The last gear of a welding robot's twist axis sits on a hollow flange and is driven by a pinion of 18 teeth, module 0.8, at 42.4 mm between centres; play here shows directly at the torch. Its seat on the flange is 49.99 mm in diameter, with 25 mm between a ring nut and the inner ring of a bearing, which is 57 mm across and must be pressed without touching the outer ring; a 4 mm wide key stands 1.5 mm out of the seat. Counted from the nut, the pinion's teeth reach from -1 to 9 mm, and the housing's bore is 73 mm as far as 14 mm and 61 mm beyond; the peak torque is 9 N m, in grease, and 1,000 gears are needed each year.

The centre distance sets the teeth: 2 × 42.4 / 0.8 − 18 = 88. The tips reach 72 mm, 0.5 mm inside the housing.

At 9 N m the teeth carry 9 / 0.0352 = 256 N. Over a face of 8 mm that is about 90 MPa at the root, so strength is no problem. Wear is, because it would add play. The gear is therefore hobbed from 16MnCr5 and case hardened, and only 0.016 mm is taken off the teeth for backlash. The bore is ground to 50 mm after hardening, so that the teeth run true to the flange.

The 8 mm face lies within the pinion's 10 mm, which forgives small errors along the axis. Past the teeth, a 58 mm hub runs 17 mm on through the housing's narrower bore to the bearing; its last millimetre is turned down to 55 mm, so it presses only on the inner ring. The broached keyway is 1.6 mm deep and leaves 7.6 mm of metal below the teeth.

CAD program (FreeCAD, mm):

```python
"""Twist gear. Z runs along its axis from the ring nut toward the bearing; the nut's face, the brief's zero, lies at z = 139."""

import math
import FreeCAD as App
import Part
from FreeCAD import Vector

AXIS = Vector(0, 0, 1)


def polar(radius, angle, z=0):
    return Vector(radius * math.cos(math.radians(angle)), radius * math.sin(math.radians(angle)), z)


GEAR_MODULE = 0.8
GEAR_TEETH = 88
FINE_BACKLASH = 0.016  # taken off the teeth of each gear in the twist axis's last pair
NOSE_END = 172
GEAR_X = 139
GEAR_W = 8
OUTSIDE = [(GEAR_MODULE * (GEAR_TEETH + 2), GEAR_X, GEAR_X + GEAR_W), (58, GEAR_X + GEAR_W, NOSE_END - 9), (55, NOSE_END - 9, NOSE_END - 8)]
INSIDE = [(50, GEAR_X, NOSE_END - 8)]
EDGE = 0.3
KEY = (4, 10, 2.5)


def profile(steps, edge, inside=False):
    """The corners (diameter, level) of turned steps, each outer corner chamfered."""
    way, points = -1 if inside else 1, []
    for k, (d, start, end) in enumerate(steps):
        drops = [way * (d - steps[n][0]) / 2 if 0 <= n < len(steps) else 2 * edge for n in (k - 1, k + 1)]
        first, last = (min(edge, max(drop, 0) * 0.6) for drop in drops)
        if first > 0:
            points.append((d - way * 2 * first, start))
        points += [(d, start + first), (d, end - last)]
        if last > 0:
            points.append((d - way * 2 * last, end))
    return points


def turned(outside, inside, edge, seam):
    """Revolves the section about Z, with the seam of its round faces at the given angle."""
    corners = profile(outside, edge) + profile(inside, edge, True)[::-1]
    points = [Vector(d / 2, 0, z) for d, z in corners]
    section = Part.Face(Part.makePolygon(points + points[:1]))
    return section.revolve(Vector(0, 0, 0), AXIS, 360).rotated(Vector(0, 0, 0), AXIS, seam)


def hobbed(blank, module, teeth, start, end, backlash):
    """Cuts involute teeth of 20 degrees, the first on the x axis."""
    pitch, pressure = module * teeth / 2, math.radians(20)
    base, root, tip = pitch * math.cos(pressure), pitch - 1.25 * module, pitch + 1.05 * module

    def involute(a):
        return math.tan(a) - a

    def half(r):
        return math.degrees((math.pi * module / 2 + backlash) / (2 * pitch) - involute(pressure) + involute(math.acos(min(base / r, 1))))

    low, high = ([polar(r, way * half(r), start) for r in (root, pitch, tip)] for way in (-1, 1))
    peak = Vector(tip + module, 0, start)
    curves = [
        Part.Arc(*low),
        Part.LineSegment(low[2], peak),
        Part.LineSegment(peak, high[2]),
        Part.Arc(*high[::-1]),
        Part.LineSegment(high[0], low[0]),
    ]
    gap = Part.Face(Part.Wire([curve.toShape() for curve in curves])).extrude(Vector(0, 0, end - start))
    return blank.cut([gap.rotated(Vector(0, 0, 0), AXIS, (k + 0.5) * 360 / teeth) for k in range(teeth)])


def gear_keyway_top():
    return INSIDE[0][0] / 2 + KEY[0] - KEY[2] + 0.1


# The seam lies in the first tooth gap and in the keyway, so no face is split by it
gear = turned(OUTSIDE, INSIDE, EDGE, 180 / GEAR_TEETH)
gear = hobbed(gear, GEAR_MODULE, GEAR_TEETH, GEAR_X, GEAR_X + GEAR_W, FINE_BACKLASH)
_, bore_start, bore_end = INSIDE[0]
keyway = Part.makeBox(gear_keyway_top(), KEY[0], bore_end - bore_start, Vector(0, -KEY[0] / 2, bore_start))
gear = gear.cut(keyway)

result = gear
Part.show(result)
```
